- Drives a bronze wheel at 15:1. It turns at 172 rpm, both ways.
- Datum: the point on the worm's axis nearest the wheel's axis; x towards the input.
- Wheel: 30 teeth, right-handed, axial module 4, 20 degree flanks, axes 75 mm apart. Its throat has an 11.8 mm radius about the worm's axis.
- The worm is screwed in from the input end, with the wheel already in place.
- Taper bearings: 17 mm bore, 15.25 mm wide, back at x = -68; 30 mm bore, 17 mm wide, back at x = 78.
- A 30 mm lip seal runs at x = 88 to 95.
- The driving shaft, 19 mm with a 6 mm key, reaches in to x = 74. The next unit begins at x = 111.
- Loads: 13.9 Nm of input torque, and 2,500 N of thrust either way.
- The works has no thread grinder. 10,000 pieces a year.

Without a thread grinder, flanks that a quench has moved can't be trued. I therefore turn the worm from 31CrMoV9 and nitride it, which needs no quench. The journals are then ground and the flanks polished.

Two starts on 30 teeth give 15:1. The wheel's pitch diameter is 120 mm, which leaves 30 mm for the worm and a lead angle of 14.9 degrees. The full thread is 44 mm long; in the middle plane the wheel's tips span 40 mm at the pitch line. Ramps of 14 mm at both ends let the tool run out.

The far neck is 21.8 mm across, so it passes the wheel's throat with 0.9 mm to spare.

The input end is hollow and takes the shaft directly, with no coupling. Its 19.03 mm bore ends 5 mm beyond the shaft. The wall is thinnest, 2.2 mm, at the relief for the keyway cutter. There 13.9 Nm makes only about 6 MPa of shear, and the bearing's ring surrounds it.

The model, in build123d:

```python
"""Worm. Its axis is z here: z = 0 is the brief's datum, and z runs towards the input, as the brief's x does."""

import math
from build123d import *

F7 = 0.03  # on the diameter of a hollow input, which takes an IEC j6 shaft
R12, R15, R17, R20, R25, R30, R50 = [(d + 0.01) / 2 for d in (12, 15, 17, 20, 25, 30, 50)]  # bearing journals, m5
CUT = Mode.SUBTRACT
CENTRES = 75
B30303, B32006 = (17, 47, 15.25, 12), (30, 55, 17, 13)
WORM_MODULE = 4
STARTS = 2
WHEEL_TEETH = 30
WHEEL_R, WORM_LEAD, FLANK = WORM_MODULE * WHEEL_TEETH / 2, STARTS * math.pi * WORM_MODULE, math.tan(math.radians(20))
WORM_R = CENTRES - WHEEL_R  # lead angle 14.9 degrees
WORM_TIP, WORM_ROOT, WORM_LONG, WORM_RAMP, WORM_FLAT = WORM_R + WORM_MODULE, WORM_R - WORM_MODULE, 44, 14, 3.4
WORM_NECK = WORM_ROOT - 0.1
FAR_SEAT, NEAR_SEAT, WORM_END, WORM_BORE_END = -68, 78, 108, 69  # z of the bearings' backs, the input end, the bore's floor
SHAFT_80 = (19, 40, 6, 3.5, 2.8)


def turned(*profile):
    """A closed (r, z) profile revolved about z."""
    with BuildPart() as part:
        with BuildSketch(Plane.XZ):
            Polygon(*profile, align=None)
        revolve(axis=Axis.Z)
    return part.part


def rod(*profile):
    """All between the axis and an open (r, z) profile."""
    return turned((0, profile[0][1]), *profile, (0, profile[-1][1]))


def ring(inner, outer, z, long):
    return turned((inner / 2, z), (outer / 2, z), (outer / 2, z + long), (inner / 2, z + long))


def centre_hole(z, way):
    """For the lathe's and the grinder's centre"""
    return turned((0, z), (2, z), (0, z + way * 3.5))


def keyway(wide, floor, z, long):
    """A hub's keyway on +x."""
    return Solid.make_box(floor, wide, long, Plane((0, -wide / 2, z)))


WORM_PROFILE = [(R17 - 0.8, FAR_SEAT), (R17, FAR_SEAT + 1), (R17, FAR_SEAT + B30303[2]), (WORM_NECK, FAR_SEAT + B30303[2]),
                (WORM_NECK, -WORM_LONG / 2 - WORM_RAMP), (WORM_TIP, -WORM_LONG / 2), (WORM_TIP, WORM_LONG / 2), (WORM_NECK, WORM_LONG / 2 + WORM_RAMP), (WORM_NECK, 44),
                (18, 56), (18, NEAR_SEAT - B32006[2]), (R30, NEAR_SEAT - B32006[2]), (R30, WORM_END - 2), (14.3, WORM_END)]
WORM_KEYWAY = (SHAFT_80[2], SHAFT_80[0] / 2 + SHAFT_80[4], WORM_BORE_END + 5, WORM_END - WORM_BORE_END - 5)
WORM_RELIEF = (25.6, WORM_BORE_END + 1, 4)  # the keyway cutter runs out here

top = WORM_TIP + 0.3
wide = WORM_FLAT / 2 + (top - WORM_ROOT) * FLANK
with BuildPart() as gap:
    with BuildSketch(Plane.XZ):
        Polygon((WORM_ROOT, -WORM_FLAT / 2), (top, -wide), (top, wide), (WORM_ROOT, WORM_FLAT / 2), align=None)
    sweep(path=Edge.make_helix(WORM_LEAD, WORM_LEAD, WORM_R), is_frenet=True)
with BuildPart() as worm:
    add(rod(*WORM_PROFILE))
    for k in range(-4, 3):
        add(Pos(0, 0, k * WORM_LEAD / STARTS) * gap.part & rod((30, -40), (30, 40)), mode=CUT)
    r = (SHAFT_80[0] + F7) / 2
    add(rod((r, WORM_BORE_END), (r, WORM_END - 0.5), (r + 0.5, WORM_END)), mode=CUT)
    add([keyway(*WORM_KEYWAY), ring(10, *WORM_RELIEF), centre_hole(FAR_SEAT, 1)], mode=CUT)

result = worm.part
```
